The rear cover of a servo motor shields its position sensor to IP55 and carries the signal connector. From the joint plane, a 69.95 mm spigot enters 2.5 mm, with a 70 x 1 O-ring at its root. The sensor board is 58 mm across, and its wires reach 17.5 mm behind the joint. Four M4 x 65 cap screws at (20, 35) and its quarter turns run forward to threads that begin 45 mm ahead of the joint. The motor's outline is 80 mm across flats 50 mm wide. On top, centred 12.3 mm behind the joint and at x = -13.7, stands a connector 17 mm square. Its skirt, 9.2 mm along the shaft and 5.7 across, reaches 8 mm inward, and two M2 screws lie 5.5 mm off its centre both ways, on one diagonal: the forward one at x = -19.2, the rear one at x = -8.2. The yearly need is 20,000, from a die without side slides.

All the large hollows open along the axis, so a plain two-part die can cast the cover in A380. It is 21 mm long with a 2 mm rear wall, which leaves 1.5 mm over the wires.

The screw heads seat 14 mm behind the joint. A 65 mm screw then bites 6 mm into its thread, and its 4 mm head stays 3 mm below the rear face. The notches round the heads open to the outside, so the die forms them too.

The connector faces sideways to the die's travel. Its flat seat, 39 mm above the axis, and its 9.5 x 6 mm window are therefore milled. Most corners are cored out to avoid thick metal. The corner under the connector gets only a slim 4.4 mm core, which leaves metal for the M2 threads. The joint is bored to 70 mm, with a recess 0.8 mm deep that squeezes the 1 mm O-ring by a fifth.

The part in CadQuery (millimetres):

```python
"""Encoder cover."""

import math
import cadquery as cq

FLANGE = 80
SIDE_W, RELIEF_R = 50, 7  # flat sides, and the root of the four reliefs between them
COVER_AT = 139
END_AT = 160
COVER_L = END_AT - COVER_AT
EDGE_R, SOFT_EDGE_R = 1, 2  # long edges of the motor, and of brake housing and cover
DRAFT = 1.2
COVER_STEP = 0.5
COVER_RIM = 3
COVER_XY, COVER_SEAT, COVER_NOTCH = (20, 35), 14, (16, 31, 3.5)  # one of four cover screws
CONNECTOR_AT, CONNECTOR_X, CONNECTOR_SEAT = 151.3, -13.7, 39  # encoder connector
CONNECTOR_W = 17
CONNECTOR_SCREW = 5.5
STOCK, LEAD_IN, SEAT_R = 0.5, 0.3, 2.2  # machining stock on the castings; chamfer at seats; corner of milled seats
BORE_D = 70
SPIGOT_H = 2.5
SEAL_D = 72.8
SEAL_DEPTH = 0.8
RAIL_WALL, RAIL_R, RAIL_TAIL, CORE_DRAFT = 1.8, 37.2, 14.5, 2.2  # pockets that keep the rails' corners from being solid
SMALL_THREAD = 3.6
CLEAR = {2: 2.4, 2.5: 2.9, 3: 3.4, 4: 4.5}  # clearance holes
PITCH = {2: 0.4, 2.5: 0.45, 3: 0.5, 4: 0.7}
COVER_WALL = 2
WINDOW = (9.5, 6)


def pinwheel(x, y):
    return [(x, y), (-y, x), (-x, -y), (y, -x)]


def rounded_outline(points):
    """A sketch through corners (u, v), or (u, v, radius) where they are rounded."""
    corners = [p[:2] for p in points]
    sketch = cq.Sketch().polygon([*corners, corners[0]])
    for u, v, radius in (p for p in points if len(p) == 3):
        sketch = sketch.reset().vertices(cq.selectors.NearestToPointSelector((u, v, 0))).fillet(radius)
    return sketch.reset()


def rounded_rect(width, height, radius, x=0, y=0):
    return cq.Sketch().rect(width, height).vertices().fillet(radius).reset().moved(cq.Location((x, y, 0)))


def turned(points):
    """Corners (radius, z), revolved about z."""
    return cq.Workplane("XZ").placeSketch(rounded_outline(points)).revolve(360, (0, 0, 0), (0, 1, 0))


def tapered(sections):
    """A straight-sided solid between two sketches, given as (z, sketch)."""
    placed = [sketch.moved(cq.Location((0, 0, z))) for z, sketch in sections]
    return cq.Workplane("XY").placeSketch(*placed).loft(ruled=True)


def about_z(part, angle):
    return part.rotate((0, 0, 0), (0, 0, 1), angle)


def lean(length, draft):
    return abs(length) * math.tan(math.radians(draft))


def body_corners(step=0, edge=EDGE_R):
    """The body's outline, set in by step: four flat sides with a relief at each corner."""
    far, near = FLANGE / 2 - step, SIDE_W / 2 - step
    quarter = [(far, near, edge), (near, near, RELIEF_R + step), (near, far, edge)]
    return [(*pinwheel(x, y)[k], r) for k in range(4) for x, y, r in quarter]


def body(start, end, draft, step=0, edge=EDGE_R):
    """A casting's tapered outside."""
    return tapered([(z, rounded_outline(body_corners(step + inset, edge - inset))) for z, inset in ((start, 0), (end, lean(end - start, draft)))])


def screw_notch(seat, top, notch):
    """A notch for a screw's head, which is open to a flat side and to a relief."""
    across, up, radius = notch
    size, sections = 2 * radius + 4, []
    for z, wider in ((seat, 0), (top, lean(top - seat, 2 * DRAFT))):
        side = size + 2 * wider
        sections.append((z, rounded_rect(side, side, radius + wider, across + size / 2, up + size / 2)))
    return tapered(sections)


def rail_core(face, depth, hand, step=0):
    """The core that hollows a rail's corner, outside the O-ring; its depth is along +z."""
    sections = []
    for z, inset in ((face, 0), (face + depth, lean(depth, CORE_DRAFT))):
        wall, tail = RAIL_WALL + step + inset, RAIL_TAIL + step + inset
        height = FLANGE / 2 - wall
        section = (
            cq.Sketch()
            .push([(hand * (tail + SIDE_W / 2 - wall) / 2, height / 2)])
            .rect(SIDE_W / 2 - wall - tail, height)
            .reset()
            .circle(RAIL_R + inset, mode="s")
            .vertices()
            .fillet(1.5 - inset)
            .reset()
        )
        sections.append((z, section))
    return tapered(sections).faces(">Z").edges().fillet(0.55)


def core_pin(d, depth):
    """A tapered pin of the die, from z = 0 up."""
    return turned([(0, 0), (d / 2, 0), (d / 2 - lean(depth, CORE_DRAFT), depth, 0.6), (0, depth)])


def blind_hole(d, depth, drill=None, deeper=0):
    """A hole from z = 0 down; under a thread or a reamed length the drill goes deeper, and ends in its point."""
    drill = drill or d
    point = drill / 2 / math.tan(math.radians(70))
    step = [(drill / 2, -depth), (drill / 2, -depth - deeper)] if deeper else []
    return turned([(0, 0), (d / 2, 0), (d / 2, -depth), *step, (0, -depth - deeper - point)])


def tapped_hole(d, depth):
    return blind_hole(d, depth, d - PITCH[d], 3 * PITCH[d])


def seal_cut(face, way, depth):
    """Turned contour of a bore that takes a spigot, with the recess for its O-ring; way points into the piece."""
    floor = face + way * SEAL_DEPTH
    return [(FLANGE * 0.61, face), (SEAL_D / 2, face), (SEAL_D / 2, floor), (BORE_D / 2 + LEAD_IN, floor), (BORE_D / 2, floor + way * LEAD_IN), (BORE_D / 2, face + way * depth)]


def beyond(contour, z):
    """What the lathe takes off: all between a contour and the level z."""
    return turned([*contour, (contour[-1][0], z), (contour[0][0], z)])


HOUSING_ROOM_D = 69
COVER_BORE_CUT = seal_cut(0, 1, SPIGOT_H + 0.5)
COVER_PIN, COVER_PIN_XY = 4.4, (-20.6, 33.6)  # a slimmer core in the corner under the connector
SEAT_W, WINDOW_DEPTH = CONNECTOR_W + 0.4, 10.5  # milled seat of the connector
CONNECTOR_SCREWS = [(way * CONNECTOR_SCREW, way * CONNECTOR_SCREW) for way in (-1, 1)]  # along and across the shaft


def cover_cores():
    right = rail_core(-STOCK, COVER_SEAT - 3 + STOCK, 1, COVER_STEP)
    left = rail_core(-STOCK, COVER_L - 3 + STOCK, -1, COVER_STEP)
    pin = core_pin(COVER_PIN, COVER_L - 4).translate((*COVER_PIN_XY, -STOCK))
    return [about_z(right, a) for a in (0, 90, 180, 270)] + [about_z(left, a) for a in (90, 180, 270)] + [pin]


def encoder_cover_casting():
    casting = body(COVER_RIM, COVER_L, DRAFT, COVER_STEP, SOFT_EDGE_R).faces(">Z").edges().fillet(EDGE_R)
    casting = casting.union(body(-STOCK, COVER_RIM, 2 * DRAFT, 0, SOFT_EDGE_R))
    notch = screw_notch(COVER_SEAT, COVER_L + 1, COVER_NOTCH)
    for angle in (0, 90, 180, 270):
        casting = casting.cut(about_z(notch, angle))
    casting = casting.cut(turned([(0, -STOCK), (HOUSING_ROOM_D / 2, -STOCK), (HOUSING_ROOM_D / 2 - 0.8, COVER_L - COVER_WALL, 2), (0, COVER_L - COVER_WALL)]))
    for core in cover_cores():
        casting = casting.cut(core)
    return casting


cover = encoder_cover_casting()
cover = cover.cut(beyond([*COVER_BORE_CUT, (0, COVER_BORE_CUT[-1][1])], -2))
cover = cover.cut(cq.Workplane("XY").pushPoints(pinwheel(*COVER_XY)).circle(CLEAR[4] / 2).extrude(COVER_L))

top = cq.Plane(origin=(CONNECTOR_X, CONNECTOR_SEAT, CONNECTOR_AT - COVER_AT), xDir=(1, 0, 0), normal=(0, 1, 0))
# flat seat for the connector
cover = cover.cut(cq.Workplane(top).placeSketch(rounded_rect(SEAT_W + 6, SEAT_W + 6, SEAT_R, -3, -3)).extrude(2))
cover = cover.cut(cq.Workplane(top).placeSketch(rounded_rect(WINDOW[1], WINDOW[0], SEAT_R)).extrude(-WINDOW_DEPTH))
screw_hole = tapped_hole(2, SMALL_THREAD).val()
for along, across in CONNECTOR_SCREWS:
    cover = cover.cut(cq.Workplane(obj=screw_hole.moved(top.location * cq.Location((across, -along, 0)))))

result = cover
```
